Two folding blades are joined to a drone's motor by this part, with a flat plate laid on top of it. Datum: the motor's axis and top face, in mm.
- Motor: a centring pilot 8 across and 3 high, and four M4 threads at (±14, ±6). The face slopes down from radius 20 outward.
- Blade pivots: steel sleeves, pressed in from below, 8 across, at (±37, 0). Each has a head 11 across and 1.2 high underneath.
- Blade roots: radius 14 and 12 high, with a 1 mm pad above and below and a spring that needs 0.8. The blade's neck is 24 wide.
- At 4,600 rpm each blade pulls outward with 1.8 kN, shared with the top plate.
- A blade must stop at 100 to 110 degrees of fold, either way.
- The finished propeller must be balanced without adding parts outside.
- 4,000 a year.

The blade's pull decides the form: each pivot must be held below and above the root. So the hub has a base 4 mm thick under the blades and a central block that carries the top plate. The block's height is the sum of what lies between: 4 + 0.8 + 12 + 2 = 18.8 mm.

The base is 22 mm wide. Beside the 8 mm pivot hole 14 x 4 = 56 mm² remain, so half the pull gives 16 MPa.

The block is 42 x 22 mm. It clears the blade roots by 2 mm, and its corners meet a folded blade's neck at about 107 degrees, so no separate stop is needed. The pilot hole and the four screw holes run right through it. Two pockets in the underside, 5 mm across and 12 deep, take balancing putty.

Pilot and pivot holes must be true to each other, so the hub is milled from 6061-T6, with all the through holes made in one set-up.

The part in CadQuery (millimetres):

```python
"""Hub."""

import cadquery as cq

CLEAR_4 = 4.5
SHAFT_PILOT = (8, 3)
BLADE_X = 37
HUB_W = 22
HUB_T = 4
BLOCK_X = 21
ROOT_T = 12
WASHER_T = 1
BLADE_BUSH = (12, 8)
TRIM_X, TRIM_POCKET = 17, (5, 12)      # in the hub's underside, toward each blade: each holds 8 g mm of balancing putty
SPRING_GAP = 0.8
BLOCK_TOP = HUB_T + SPRING_GAP + ROOT_T + 2 * WASHER_T
HUB_SCREWS = [(a * 14, b * 6) for a in (-1, 1) for b in (-1, 1)]

hub = (
    cq.Workplane("XY")
    .slot2D(2 * BLADE_X + HUB_W, HUB_W)
    .extrude(HUB_T)
    .union(cq.Workplane("XY").rect(2 * BLOCK_X, HUB_W).extrude(BLOCK_TOP))
    .faces(">Z")
    .workplane(origin=(0, 0, BLOCK_TOP))
    .hole(SHAFT_PILOT[0])
    .pushPoints(HUB_SCREWS)
    .hole(CLEAR_4)
    .pushPoints([(-BLADE_X, 0), (BLADE_X, 0)])
    .hole(BLADE_BUSH[1])
)

trim_pockets = (
    cq.Workplane("XY")
    .pushPoints([(-TRIM_X, 0), (TRIM_X, 0)])
    .circle(TRIM_POCKET[0] / 2)
    .extrude(TRIM_POCKET[1])
)

result = hub.cut(trim_pockets)
```
